The boiler of a diffusion pump runs at up to 250 °C and needs a round guard that keeps hands off and heat in. The guard is pushed up from below and taken down to change the heater.

Heights are from the pump's base, radii and bearings about its axis.

- Cup below: inside radius 53.5 mm at height 2.5, widening to 54.6 mm at its rim, height 23. The guard carries it and a terminal box, under 1 kg together.
- Two fixed stays: bearings 60° and 120°, height 55, ends at radius 52.55 mm, threaded M4.
- Skirt above: underside at height 65.9 where the radius is 53.5 mm. Do not touch it.
- Fixed obstacles to slide past: a 12 mm pipe at −28.5°, height 29.5, and an 8 mm stay at 270°, height 55. The pipe carries an upright filler tube, 20 mm across, at radius 68 mm. The 270° stay ends at radius 67 mm, where a screw holds the top of the terminal box.
- Two wire tubes, 7.75 mm across, enter parallel to the 270° direction, 10 mm either side of it, at height 14.
- 400 a year, mid-priced.

The guard is an open band, laser cut flat from 0.8 mm 304 stainless with all its holes and then rolled. That needs no press tool at 400 a year. The polished face radiates little heat.

Its outside radius is 53.5 mm, so its lower edge fits the bottom of the cup, where it is tacked. It runs from 2.5 to 64.5 mm high and stops about 1.4 mm under the skirt.

The ends stay 16° apart, a gap of 2 × 52.7 × sin 8° = 14.7 mm at the inside face. The 12 mm pipe passes through it with 1.3 mm a side as the guard goes up. A 10 mm slot, open at the top, does the same for the 8 mm stay.

The gap is this narrow to keep fingers out. The filler tube stands in front of it and leaves 6.8 mm open on each side, too tight for a finger to reach the 250 °C boiler 15 mm behind. A 28° gap would give the pipe 7 mm a side, but would leave 10.6 mm beside the filler tube, enough for a slim finger.

Two 5 mm holes take the M4 screws into the stays, with 0.5 mm a side for rolling error. The band lies 0.15 mm outside the stays' ends. With 10 N on two screws, the bearing stress is 5 / (4 × 0.8) = 1.6 MPa. The box overhangs on the side away from them, and its own screw into the 270° stay keeps the guard from tipping.

The wire tubes cross the curved band at a slant, so their holes are 10 mm.

The model, in build123d:

```python
"""Shield band. Carries the cup on the two shield stays; its top edge runs free under the skirt."""

from math import asin, cos, degrees, radians, sin
from build123d import *

BULGE_R = 63.5
FILL_BEARING = -28.5
SHIELD_T = 0.8
SKIRT_Z = 67.5
BAND_R, BAND_Z, BAND_H, BAND_GAP = 53.5, 2.5, 62, 16  # the gap, in degrees, clears the cross tube but keeps fingers out
SHIELD_STAY_BEARINGS = (60, 120)
BOX_Y = -67
STAY_Z = 55
STAY_SLOT = 10
STAY_HOLE = 5
LEAD_X = 10
LEAD_Z = 14
LEAD_D = 10


def polar(r, bearing, z=0):
    return Vector(r * cos(radians(bearing)), r * sin(radians(bearing)), z)


def side_holes(d, z, *bearings):
    """Cutters that run outward from the Z axis."""
    return [Solid.make_cylinder(d / 2, BULGE_R, Plane((0, 0, z), z_dir=polar(1, b))) for b in bearings]


LEADS = [(-LEAD_X, LEAD_Z), (LEAD_X, LEAD_Z)]
LEAD_BEARINGS = [270 + degrees(asin(x / BAND_R)) for x, _ in LEADS]

with BuildPart() as part:
    with BuildSketch(Plane.XZ.rotated((0, 0, FILL_BEARING + BAND_GAP / 2))):
        with Locations((BAND_R, BAND_Z)):
            Rectangle(SHIELD_T, BAND_H, align=(Align.MAX, Align.MIN))
    revolve(axis=Axis.Z, revolution_arc=360 - BAND_GAP)
    add(side_holes(LEAD_D, LEAD_Z, *LEAD_BEARINGS) + side_holes(STAY_HOLE, STAY_Z, *SHIELD_STAY_BEARINGS), mode=Mode.SUBTRACT)
    with BuildSketch(Plane.XZ):
        SlotCenterPoint((0, SKIRT_Z), (0, STAY_Z), STAY_SLOT)
    extrude(amount=-BOX_Y, mode=Mode.SUBTRACT)

result = part.part
```
